We need the rotating body that holds an alternator's magnets round its fixed stator and closes their magnetic path. Its datum is the underside of a hub flange, 70 mm across, to which it is fixed; the hub's 36 mm barrel passes through it, and two M6 screws on a 56 mm circle reach 1 mm past the flange. The stator is 141 mm across and lies 17 to 48 mm from the datum, with coil ends from 9 mm. Fourteen magnets, 4 mm thick and 31 mm long, weigh 19 g each and leave a 0.8 mm gap to the stator. The casing's bore is 168 mm. Speed reaches 3,800 rpm, a fan behind the hub draws air through the stator, and yearly need is 50,000.

The magnets need steel behind them and something to press against. At 3,800 rpm each pulls outward with 0.019 x 0.0733 x 398² = 220 N, so a closed steel wall outside them takes that load and the glue only keeps them in place.

I draw the cup from 4 mm DC01. It is 158.6 mm across and 52 mm deep, and clears the casing by almost 5 mm. The blank is about 240 mm, a draw ratio of 1.6, so one draw will do. The 12 mm outer corner radius ends clear of the magnets, and the floor stays 5 mm from the coil ends.

The holes are pierced after drawing, so they stay round and in place: 36.1 mm for the hub, two of 7 mm for the fan's screws, and six of 24 mm on a 104 mm circle for the air. The cup is welded to the hub, then zinc plated.

The part in OpenSCAD (millimetres):

```openscad
// Rotor cup.

$fn = 96;

STATOR_D = 141;
AIR_GAP = 0.8;
MAGNET_T = 4;
CUP_T = 4;
CUP_DEEP = 52;
CUP_D = STATOR_D + 2 * (AIR_GAP + MAGNET_T + CUP_T);
HUB_D = 36;
FAN_PCD = 56;

CORNER_R = 12;
eps = 0.01;

// A solid pan, w inside its outer skin, with its mouth on z = 0,
// carried on below the mouth by extra.
module cup_form(w, extra = 0) {
    rotate_extrude($fn = 240)
        hull() {
            translate([0, -extra])
                square([CUP_D / 2 - w, CUP_DEEP - CORNER_R + extra]);
            square([CUP_D / 2 - CORNER_R, CUP_DEEP - w]);
            translate([CUP_D / 2 - CORNER_R, CUP_DEEP - CORNER_R])
                circle(r = CORNER_R - w, $fn = 96);
        }
}

// A hole of diameter d through the floor of the pan.
module hole(d) {
    translate([0, 0, CUP_DEEP - CUP_T - eps])
        cylinder(d = d, h = CUP_T + 2 * eps);
}

module pan() {
    difference() {
        cup_form(0);
        cup_form(CUP_T, eps);

        hole(HUB_D + 0.1);

        for (a = [0, 180])
            rotate(a) translate([FAN_PCD / 2, 0, 0]) hole(7);

        for (a = [30 : 60 : 330])
            rotate(a) translate([104 / 2, 0, 0]) hole(24);
    }
}

pan();
```
